Please design the base that keeps a small hand-set desk arm from tipping. Datum: the column's vertical axis at desk level, with x toward the arm's reach.

The column's foot is 48 mm (x) by 47 mm and sits 10 mm above the desk. In its underside is a centred socket, 14 mm (x) by 20 mm and 15 mm deep, with a 4 mm corner cut at the rear on the tray side. The column is glued on.

The arm weighs 260 g with its base. Its centre of gravity lies about 60 mm ahead at full working reach and about 23 mm behind when it leans back as far as it must stand alone. At full reach the tray adds 60 g at 209 mm ahead and 47 mm to the right, seen along the reach (-y). The base has to fit in 200 mm across by 140 mm deep. With the base held down, a rough push can bend the joint under the column with 7.6 N m. Indoor desk use, 5 a year, low material cost.

With the tray loaded, the centre of gravity comes to (260 × 60 + 60 × 209) / 320 = 88 mm ahead, so the soles must reach past that. Four feet do it with about a third of the material of a full plate. Each is 93 × 19 × 10 mm. The front pair stands at 26° to the reach and extends to 91 mm. The side pair stands at 57° and spreads the base to 174 mm, and its inner ends reach 27 mm behind the axis. The 3 mm left in front and 4 mm behind are thin and need a test.

A 32 × 30 mm pad ties the feet together under the column. On it stands a 14 mm high spigot with 0.2 mm of play in the socket and the same cut corner, so the column fits only one way round. The rough push bends it with about 13 MPa across its layers, also to be tested.

It is filament printed in PLA with the soles on the bed. The layers then run along the feet, which bend under load.

The model, in CadQuery:

```python
"""Foot fan."""

import cadquery as cq

FOOT_LENGTH, FOOT_WIDTH, FOOT_HEIGHT = 93, 19, 10
FOOT_CORNER, FOOT_EDGE = 7.5, 1
FEET = [(28, 84.5, 57), (90, 52, 26)]  # tip x, tip y and angle of each mirrored pair
PAD_LENGTH, PAD_WIDTH, PAD_X = 32, 30, -4  # ties the feet together under the plinth
SPIGOT_X, SPIGOT_Y, SPIGOT_HEIGHT, SPIGOT_KEY = 14, 20, 14, 4  # one corner is cut, so it fits one way
LINK_EDGE = 0.4
KEY_PLAY = 0.2
LEAD_IN = 0.5


foot = (
    cq.Workplane("XY", origin=(-FOOT_LENGTH / 2, 0, 0))
    .rect(FOOT_LENGTH, FOOT_WIDTH)
    .extrude(FOOT_HEIGHT)
    .edges("|Z")
    .fillet(FOOT_CORNER)
    .faces(">Z")
    .edges()
    .fillet(FOOT_EDGE)
    .faces("<Z")
    .edges()
    .chamfer(LINK_EDGE)
)

pad = (
    cq.Workplane("XY", origin=(PAD_X, 0, 0))
    .rect(PAD_LENGTH, PAD_WIDTH)
    .extrude(FOOT_HEIGHT)
    .edges("|Z")
    .fillet(FOOT_CORNER)
)

spigot = (
    cq.Workplane("XY", origin=(0, 0, FOOT_HEIGHT))
    .rect(SPIGOT_X - KEY_PLAY, SPIGOT_Y - KEY_PLAY)
    .extrude(SPIGOT_HEIGHT)
    .edges("|Z and <X and <Y")
    .chamfer(SPIGOT_KEY)
    .faces(">Z")
    .edges()
    .chamfer(2 * LEAD_IN)
)

fan = pad
for x, y, angle in FEET:
    for side in (1, -1):
        fan = fan.union(foot.rotate((0, 0, 0), (0, 0, 1), side * angle).translate((x, side * y, 0)))
fan = fan.union(spigot)

result = fan
```
